This is the inner half of a track robot's drive sprocket. It takes torque from a metal coupler, drives the track's inner row of windows and carries the outer half. Distances run outward from the track's inner edge.

- Track: 7.9 mm pitch, 20 teeth a turn. Windows from 10.2 to 14.8 mm, with 2.7 mm for a tooth along the track. Links rest at radius 23.3 mm; their guide horns reach in to radius 19.8 mm at 17.9 to 19.7 mm.
- Coupler: 12 mm shoulder at 13 mm; nose tapering from 8.3 to 8 mm at 26.7 mm, with flats 6.4 mm apart.
- Outer half: meets this one at 27 mm. Its ring-shaped pocket has a 19.05 mm outer wall, narrowing by 1.2 degrees a side, and five equally spaced keys, 1.1 mm wide. The halves are pressed together once.
- Loads: 0.3 N m, 27 N radial.
- Needed: 6,000 a year.

A toothed ring far from its hub joint suggests a bell: a cone that runs from the ring in to a 25 mm waist, and passes well inside the links' horns. ABS is stiff enough and holds a press fit; injection moulding gives teeth, flats and slots in one shot. Walls are about 1.8 mm.

The teeth are 2.2 mm thick in a 2.7 mm space, narrowing to about 1.1 mm at the tip. The ring is 2.5 mm wide, and from radius 24.3 mm outward each side thins by up to 0.6 mm, so a link that arrives askew is steered back.

A boss reaches down to the coupler's shoulder. Its bore is 0.1 mm larger than the nose at the outer end and opens by 0.3 mm towards the shoulder, which lets the core draw out.

The spigot is 4 mm long and 0.08 mm larger than the pocket. Five slots in it have the keys' own shape, so both halves' teeth line up without play.

The part in build123d (millimetres):

```python
"""Sprocket bell."""

import math
from functools import cache
from build123d import *

PITCH = 7.9
TEETH = 20
PITCH_R = PITCH / 2 / math.sin(math.pi / TEETH)
ROOT_R, TIP_R, TOOTH_W, TOOTH_TIP_W = 23.3, 27.4, 2.2, 1.1
TAPER_R, TOOTH_TAPER = 24.3, 1.2  # from here out the teeth grow thinner, and steer a link that comes in askew
RING_R = 18.7
RING_T = 2.5
INNER_RING = 11.3
WHEEL_WALL, DRAFT, ROOT_FILLET = 1.8, 1, 0.7
WAIST = 27
WAIST_R = 12.5
HUB_R = 11
HUB_FACE = 40
WELL_R = 5.8
REGISTER_L, REGISTER_WALL, REGISTER_PRESS, KEYS, KEY_W = 4, 1.4, 0.08, 5, 1.1  # the bell's spigot in the wheel's hub; a key at every fourth tooth
COUPLER_D = 12
COUPLER_SEAT = 13
NOSE_D = 8
NOSE_FLATS = 6.4
NOSE_PLAY = 0.1
NOSE_DRAFT = 0.3
SLOPE = math.tan(math.radians(DRAFT))


def half_section(points):
    """A closed (radius, height) outline, to be revolved about Z. A third figure rounds that corner."""
    with BuildSketch(Plane.XZ) as section:
        with BuildLine():
            Polyline(*[p[:2] for p in points], close=True)
        make_face()
        for r, z, radius in (p for p in points if len(p) > 2):
            fillet(section.vertices().sort_by_distance((r, z, 0))[0], radius)
    return section.sketch


def toothed_ring():
    with BuildSketch() as ring:
        Circle(ROOT_R)
        with BuildSketch(mode=Mode.PRIVATE) as tooth:
            with BuildLine():
                Polyline((PITCH_R, TOOTH_W / 2), (ROOT_R - 1, TOOTH_W / 2), (ROOT_R - 1, -TOOTH_W / 2), (PITCH_R, -TOOTH_W / 2), (TIP_R - 0.4, -TOOTH_TIP_W / 2))
                ThreePointArc((TIP_R - 0.4, -TOOTH_TIP_W / 2), (TIP_R, 0), (TIP_R - 0.4, TOOTH_TIP_W / 2))
                Line((TIP_R - 0.4, TOOTH_TIP_W / 2), (PITCH_R, TOOTH_W / 2))
            make_face()
        with PolarLocations(0, TEETH):
            add(tooth.sketch)
        Circle(RING_R, mode=Mode.SUBTRACT)
    return ring.sketch


def tooth_taper(face, depth):
    """What comes off one side of the teeth, to be revolved. depth counts from that face toward +z."""
    reach = TIP_R + 1
    return half_section([(TAPER_R, face), (reach, face), (reach, face + depth * (reach - TAPER_R) / (TIP_R - TAPER_R))])


def nose_section(play=0):
    with BuildSketch() as nose:
        Circle((NOSE_D + play) / 2)
        Rectangle(NOSE_FLATS + play, COUPLER_D, mode=Mode.INTERSECT)
    return nose.sketch


HUB_UNDER, HUB_LEAN = HUB_FACE - WHEEL_WALL, SLOPE * (HUB_FACE - WAIST)
POCKET_IN, POCKET_OUT = WELL_R + 1.5, HUB_R - 1.7  # the ring pocket behind the hub's face, at its root


@cache
def hub_key():
    """A rib across the hub's pocket. The same shape slots the bell's spigot, so the two rings' teeth line up without play."""
    flare = 0.75 * SLOPE * (HUB_UNDER - WAIST)
    with BuildPart() as key:
        with BuildSketch(Plane.YZ.offset(POCKET_IN - 0.5)):
            Polygon((-KEY_W / 2, WAIST), (KEY_W / 2, WAIST), (KEY_W / 2 + flare, HUB_UNDER), (-KEY_W / 2 - flare, HUB_UNDER), align=None)
        extrude(amount=POCKET_OUT - POCKET_IN + 1.2)
    return key.part


@cache
def make_sprocket_bell():
    """The inner half: a toothed ring on a bell, with a boss that the coupler's flats drive, and a slotted spigot that carries the outer half."""
    back, floor, boss, key = INNER_RING + RING_T, WAIST - WHEEL_WALL, COUPLER_D / 2 - 0.3, hub_key()
    spigot, top, lean = POCKET_OUT + HUB_LEAN + REGISTER_PRESS / 2, WAIST + REGISTER_L, HUB_LEAN * REGISTER_L / (HUB_UNDER - WAIST)
    with BuildPart() as bell:
        extrude(Pos(Z=INNER_RING) * toothed_ring(), RING_T, dir=(0, 0, 1))
        for face, depth in ((INNER_RING, TOOTH_TAPER / 2), (back, -TOOTH_TAPER / 2)):
            revolve(tooth_taper(face, depth), Axis.Z, mode=Mode.SUBTRACT)
        revolve(half_section([(0, COUPLER_SEAT), (boss, COUPLER_SEAT), (boss + SLOPE * (floor - COUPLER_SEAT), floor, ROOT_FILLET),
                              (WAIST_R - WHEEL_WALL + 0.6, floor, ROOT_FILLET), (RING_R - 1.2, back), (RING_R, INNER_RING), (RING_R + 2, INNER_RING), (RING_R + 2, back),
                              (RING_R + 0.8, back, ROOT_FILLET), (WAIST_R, WAIST), (0, WAIST)]), Axis.Z)
        loft([Pos(Z=COUPLER_SEAT) * nose_section(NOSE_PLAY + NOSE_DRAFT), Pos(Z=WAIST) * nose_section(NOSE_PLAY)], mode=Mode.SUBTRACT)
        revolve(half_section([(spigot - REGISTER_WALL, WAIST), (spigot, WAIST), (spigot - lean, top - 0.4), (spigot - lean - 0.4, top), (spigot - REGISTER_WALL + lean, top)]), Axis.Z)
        with PolarLocations(0, KEYS):
            add(key, mode=Mode.SUBTRACT)
    return bell.part


result = make_sprocket_bell()
```
